A transfer-switch conductor brings 1,000 A from a cable lug to nine sprung fingers, 59.4 mm wide together, and a 65 kA fault must press them shut. From the shaft's axis, the lug's upright seat lies 45 mm in front and ends 210 mm up, with 14.3 mm holes 16 and 60.45 mm lower; the housing grips by a 54 mm wide opening in a 5 mm wall 123 mm up, and a 24 mm post 57 mm out and 85 mm up. Along the closed blade, which rises at 30°, eight 5.3 mm springs stand at 98 mm and one of 8.5 mm at 115 mm, seated 30.5 and 31.5 mm above its middle plane; the fingers' backs lie at 21.5 mm, their pivot's carrier is screwed to both edges with M5 bolts at 138 and 158 mm, 28.5 mm above that plane, flexible tails join the far face up to 165 mm, and we need 1,800 a year.

In a fault the fingers must be pushed shut, so the bar doubles back over them. Current runs out along the bar and returns through the fingers, and opposite currents repel. The closer they lie, the harder the push, so only 2 mm part them.

I bend 60 x 10 mm copper bar once, to 60° between its legs, and mill the rest. The 12 mm inside radius fits the housing's post, and notches 3 mm deep let the housing's wall lock the bar lengthwise. The bar is silvered, so that its joint with the lug stays good.

The springs are longer than the 2 mm gap, so they sink into the bar: eight pockets of 5.5 mm, 7 mm deep, and one of 9 mm, 8 mm deep. The row of eight leaves 600 - 8 x 5.5 x 7 = 292 mm², or 3.4 A/mm², which so short a stretch between solid copper stands.

The part in build123d (millimetres):

```python
"""Source bar. The current runs out along it and back through the fingers, so a fault presses them onto the blade."""

from collections import namedtuple
from math import atan2, cos, degrees, radians, sin, tan
from build123d import *

UP = (Align.CENTER, Align.CENTER, Align.MIN)
COARSE = {3: 0.5, 4: 0.7, 5: 0.8, 6: 1, 8: 1.25, 10: 1.5, 12: 1.75, 20: 2.5}
SHELL_END = 126
SHELL_WALL = 5
SWING = 30  # of the shaft, each way from the middle
BAR_W, BAR_T, BAR_R, BAR_KEY = 60, 10, 12, 3
SOURCE_X = 45
SOURCE_END = 210
KEY_AT = SHELL_END - (SHELL_WALL + 1) / 2
KEY_W = SHELL_WALL + 0.4
NEMA_HOLE, NEMA_EDGE, NEMA_PITCH = 14.3, 16, 44.45  # NEMA two-hole pad
NEMA_HOLES = (NEMA_EDGE, NEMA_EDGE + NEMA_PITCH)
Spring = namedtuple("Spring", "d wire free coils pocket notch")  # and its seats in bar and finger
Seat = namedtuple("Seat", "width depth")
Contact = namedtuple("Contact", "r width wipe pad crown spring")  # of a finger: its pad's radius from the shaft, its fall in degrees, its pad's length and crown
MAIN = Contact(98, 6, 3, 16, 0.6, Spring(5.3, 0.85, 22.7, 14, Seat(5.5, 7), Seat(6.5, 7.5)))  # wipe 3.1; 13 N on each finger as it touches, 27 N closed
ARCING = Contact(115, 9, 8, 10, 1, Spring(8.5, 1, 28.5, 10.5, Seat(9, 8), Seat(12, 6.5)))  # wipe 6; 14 and 28 N. It makes and breaks while the mains stand 2 apart
MOVING_T = 3
PAD_T = 3.5
BANK = 4
FINGER_PLAY = 0.3
FINGER_T = 10
FINGER_GAP = 2
FINGER_PITCH = MAIN.width + FINGER_PLAY
BANKS = [s * (ARCING.width + FINGER_PLAY + BANK * FINGER_PITCH) / 2 for s in (-1, 1)]
FINGER_BOSS = 7
PIVOT_R = 158
BAR_FACE = BAR_T / 2 + MOVING_T + PAD_T + FINGER_T + FINGER_GAP  # of the source bar, from the closed blade's middle plane
BAR_TIP = PIVOT_R + FINGER_BOSS
RUNNER_SCREWS, RUNNER_THREAD, RUNNER_THREAD_L = 20, 5, 10
SPRING_INSET = 0.3  # of each bank's springs toward the middle; it keeps a wall between the outer pocket and the bar's edge
TAP_RUNOUT = 6


def polar(r, angle):
    return r * cos(radians(angle)), r * sin(radians(angle))


def mirrored(*points):
    """The points and, backwards, their images across the x axis."""
    return [*points, *[(x, -y, *r) for x, y, *r in reversed(points) if y]]


def outline(*points):
    """A polygon; a third number at a corner is its radius."""
    with BuildSketch() as shape:
        Polygon(*[p[:2] for p in points], align=None)
        for x, y, *radius in points:
            if radius:
                fillet(shape.vertices().sort_by_distance((x, y))[0], radius[0])
    return shape.sketch


def folded(t, r, *line):
    """The section of a sheet of thickness t, folded along its middle line to the inside radius r."""
    ways = [degrees(atan2(b[1] - a[1], b[0] - a[0])) for a, b in zip(line, line[1:])]
    left, right = [], []
    for (x, y), before, after in zip(line, ways[:1] + ways, ways + ways[-1:]):
        bend = (after - before + 180) % 360 - 180
        dx, dy = polar(t / 2 / cos(radians(bend / 2)), before + bend / 2 + 90)
        left.append((x + dx, y + dy, r + t * (bend < 0)) if bend else (x + dx, y + dy))
        right.append((x - dx, y - dy, r + t * (bend > 0)) if bend else (x - dx, y - dy))
    return outline(*right, *reversed(left))


BLADE = Rot(0, 0, SWING)  # the closed blade in its pole


def along_blade(u, v):
    """A point of the pole, u along the closed blade from the shaft and v across it."""
    return tuple((BLADE * Pos(u, v)).position)[:2]


RUNNER_SCREW_AT = [along_blade(PIVOT_R - back, BAR_FACE + BAR_T / 2) for back in (RUNNER_SCREWS, 0)]


def source_line():
    """The middle line of the upper source bar: from its tip back over the fingers, and up to the lug."""
    tip = along_blade(BAR_TIP, BAR_FACE + BAR_T / 2)
    x = SOURCE_X - BAR_T / 2
    return tip, (x, tip[1] + (x - tip[0]) * tan(radians(SWING))), (x, SOURCE_END)


def in_row(at, inset=0):
    """One for each main finger."""
    return [at * Pos(0, 0, z - s * inset + (k - (BANK - 1) / 2) * FINGER_PITCH) for s, z in zip((-1, 1), BANKS) for k in range(BANK)]


SPRING_SEATS = {MAIN: in_row(BLADE * Pos(MAIN.r, BAR_FACE + MAIN.spring.pocket.depth), SPRING_INSET),
                ARCING: [BLADE * Pos(ARCING.r, BAR_FACE + ARCING.spring.pocket.depth)]}  # the floors of the bar's pockets

with BuildPart() as bar:
    with BuildSketch():
        add(folded(BAR_T, BAR_R, *source_line()))
    extrude(amount=BAR_W / 2, both=True)
    with BuildSketch(Plane.YZ.offset(SOURCE_X)):
        with Locations(*[(SOURCE_END - u, 0) for u in NEMA_HOLES]):
            Circle(NEMA_HOLE / 2)
        with Locations(*mirrored((KEY_AT, BAR_W / 2))):
            Rectangle(KEY_W, 2 * BAR_KEY)
    extrude(amount=-BAR_T, mode=Mode.SUBTRACT)
    for kind, seats in SPRING_SEATS.items():
        with Locations(*[at * Rot(90, 0, 0) for at in seats]):
            Cylinder(kind.spring.pocket.width / 2, kind.spring.pocket.depth, align=UP, mode=Mode.SUBTRACT)
    with Locations(*[(*p, s * BAR_W / 2) for p in RUNNER_SCREW_AT for s in (-1, 1)]):
        Hole(RUNNER_THREAD / 2, RUNNER_THREAD_L)
        Hole((RUNNER_THREAD - COARSE[RUNNER_THREAD]) / 2, RUNNER_THREAD_L + TAP_RUNOUT / 2)

result = bar.part
```
